A hood keeps rain off a patrol robot's lidar post and wiring. Take x aft from the robot's centre and heights above its deck.
- A foam seal 8 mm wide and 2 mm thick runs just inside x = −278 to 134, y = ±145.
- A lidar of 108 mm diameter rises through the top at x = −190 from height 108; its leads enter behind it, up to x = −116, under the lidar's own cover, which is 44 mm wide, reaches x = −111 and sits on the top with a foam gasket.
- A controller box stands on four posts with tops at height 34, x = −30 and 86, y = ±72, M5. Its 24 and 32 mm ducts come up at (79, 0) and (79, 38).
- Side panels fix with five M3 screws a side; the end ones, at x = −259 and 98 and height 14, pass into brackets inside.
- The front carries a key switch, a start button and a hatch opening of 124 × 74 mm; a release button faces aft. All three have 16 mm barrels.

It stays outdoors; 100 a year.

A large, light cover at 100 a year suits thermoforming in ABS, which takes one simple mould; every opening is routed afterwards. Bare ABS turns brittle in sunlight, so the outside is painted white. The wall is 4 mm on average; forming stretches the sheet to 1.7 times its area, so it starts 7 mm thick.

The shape is a tall front over the lidar post and a low deck behind it for the box. The sides lean by 14°, the front by 16° and the step by 23°, so the cowl leaves its mould freely. The profile's corners have 10 mm radii. The edges where the sides meet the front, top, step, low deck and tail have radii of 4 mm inside and 8 mm outside, since formed sheet cannot follow a sharp edge; the wall is drawn 4 mm thick round them.

Three neighbours must suit these radii. The side panels reach out to where a sharp edge would lie, and would overhang the rounding by up to 7.5 mm; their designer is asked to draw them in by 6 mm along these edges, which still leaves 2.6 mm beside the nearest screw hole. The upper corners of the two front brackets would cut 0.15 mm into the inner radius; their designer is asked to bevel the upright edges against the cowl's side by 1.5 mm. The foam seal's square corners would stick out 3 mm past the rim's, which are now round; its designer is asked to round them by 8 mm outside.

The rim ends 1.3 mm above the deck and squeezes the 2 mm foam by a third. The low deck's inner face rests on the posts at 34 mm, so the box's screws clamp it there through 5.5 mm holes.

The lidar's hole is 112 mm, which leaves a 2 mm gap for a foam tape, and a 20 mm wide notch behind it passes the leads. The 16 mm controls get 16.5 mm holes. Three panel screws a side enter inserts in 4 mm holes; the end ones pass through 3.4 mm holes to the brackets.

The part in CadQuery (millimetres):

```python
"""Cowl. Heights here count from the ground; the robot's deck is at 353."""

from math import atan2, cos, sin, tan
import cadquery as cq

SIDES = (-1, 1)
shell_t = 4
upper_z1 = 353
panel_d = 16
cowl_y0, cowl_y1, cowl_z0, cowl_top, cowl_deck = 145, 117, upper_z1 + 1.3, 463, 391
cowl_edge_r = 8  # outside, where the sides meet the other faces; inside it is less by the wall
cowl_line = [(-278, upper_z1), (-246, cowl_top), (-105, cowl_top), (-75, cowl_deck), (104, cowl_deck), (134, upper_z1)]
panel_screws = [(-259, 367), (-238, 449), (-114, 450), (13, 381), (98, 367)]
hatch_y, hatch_low, hatch_high = 72, 12, 110  # along the cowl's front
lidar_x = -190
lidar_d = 108
tape_gap = 2
box_x = 28
box_port_x = 51
box_cable_d = 24
box_air_d = 32
hood_notch = (74, 10)
CLEAR = {2.5: 2.9, 3: 3.4, 4: 4.5, 5: 5.5, 6: 6.6, 8: 9}


def through(place, d, depth, points=((0, 0),)):
    """Cutters for holes through a wall of the given depth, down from a plane on its outside."""
    return cq.Workplane(place).workplane(offset=1).pushPoints(list(points)).circle(d / 2).extrude(-(depth + 2))


def block(place, width, height, depth, r):
    """A cutter with rounded corners, from 1 above the plane to depth below it."""
    shape = cq.Sketch().rect(width, height).vertices().fillet(r)
    return cq.Workplane(place).workplane(offset=1).placeSketch(shape).extrude(-(depth + 1))


cowl_lean = atan2(cowl_y0 - cowl_y1, cowl_top - upper_z1)


def cowl_side(s, x, z):
    y = s * (cowl_y0 - (z - upper_z1) * tan(cowl_lean))
    return cq.Plane(origin=(x, y, z), xDir=(1, 0, 0), normal=(0, s * cos(cowl_lean), sin(cowl_lean)))


def cowl_slope(k, y, up):
    """A place on the cowl's k-th slope, up from its lower edge; its y runs up the slope."""
    a, b = (cq.Vector(x, y, z) for x, z in sorted(cowl_line[k:k + 2], key=lambda p: p[1]))
    rise, across = (b - a).normalized(), cq.Vector(0, -1 if k == 0 else 1, 0)
    return cq.Plane(origin=a + rise * up, xDir=across, normal=across.cross(rise))


def level(x, y, z):
    return cq.Plane(origin=(x, y, z), xDir=(1, 0, 0), normal=(0, 0, 1))


hatch_place = cowl_slope(0, 0, (hatch_low + hatch_high) / 2)
key_place, start_place, release_place = cowl_slope(0, -98, 57), cowl_slope(0, 101, 57), cowl_slope(2, -90, 45)
box_place = level(box_x, 0, cowl_deck)
box_feet = [(e * 58, s * 72) for e in SIDES for s in SIDES]
box_ports = (((box_port_x, 0), box_cable_d), ((box_port_x, 38), box_air_d))


def cowl_body(inset=0):
    under = 10
    (x0, z0), (x1, z1), (x4, z4), (x5, z5) = *cowl_line[:2], *cowl_line[-2:]
    feet = [(x5 + under * (x5 - x4) / (z4 - z5), z5 - under), (x0 - under * (x1 - x0) / (z1 - z0), z0 - under)]
    foot_y = cowl_y0 + under * tan(cowl_lean)
    top_y = cowl_y1 - under * tan(cowl_lean)
    side = cq.Wire.makePolygon([cq.Vector(x, z, 0) for x, z in [*cowl_line[1:-1], *feet]], close=True)
    side = side.fillet2D(10, [v for v in side.Vertices() if v.toTuple()[1] > z0])
    front = cq.Wire.makePolygon(
        [
            cq.Vector(foot_y, z0 - under, 0),
            cq.Vector(top_y, cowl_top + under, 0),
            cq.Vector(-top_y, cowl_top + under, 0),
            cq.Vector(-foot_y, z0 - under, 0),
        ],
        close=True,
    )
    if inset:
        side, front = side.offset2D(-inset)[0], front.offset2D(-inset)[0]
    across = cq.Workplane("YZ", origin=(-400, 0, 0)).placeSketch(cq.Sketch().face(front)).extrude(800)
    above = cq.Workplane(origin=(0, 0, cowl_z0 - inset)).box(1000, 1000, 200, centered=(True, True, False))
    return (
        cq.Workplane("XZ", origin=(0, 200, 0))
        .placeSketch(cq.Sketch().face(side))
        .extrude(400)
        .intersect(across)
        .intersect(above)
        .edges("not (|Y or <Z)")  # all edges of both sides but the rim's
        .fillet(cowl_edge_r - inset)
    )


hatch_opening = (hatch_y - 10, (hatch_high - hatch_low) / 2 - 12)

w, h = hatch_opening
cowl = (
    cowl_body()
    .cut(cowl_body(shell_t))
    .cut(through(level(lidar_x, 0, cowl_top), lidar_d + 2 * tape_gap, 15))
    .cut(block(hatch_place, 2 * w, 2 * h, shell_t + 1, 6))
)
for place in (key_place, start_place, release_place):
    cowl = cowl.cut(through(place, panel_d + 0.5, shell_t))
for s in SIDES:
    for k, (x, z) in enumerate(panel_screws):
        d = CLEAR[3] if k in (0, len(panel_screws) - 1) else 4
        cowl = cowl.cut(through(cowl_side(s, x, z), d, shell_t))
cowl = cowl.cut(through(box_place, CLEAR[5], shell_t, box_feet))
for port, d in box_ports:
    cowl = cowl.cut(through(box_place, d, shell_t, [port]))
cowl = cowl.cut(block(level(lidar_x + hood_notch[0] / 2, 0, cowl_top), hood_notch[0], 2 * hood_notch[1], 15, 7))

result = cowl
```
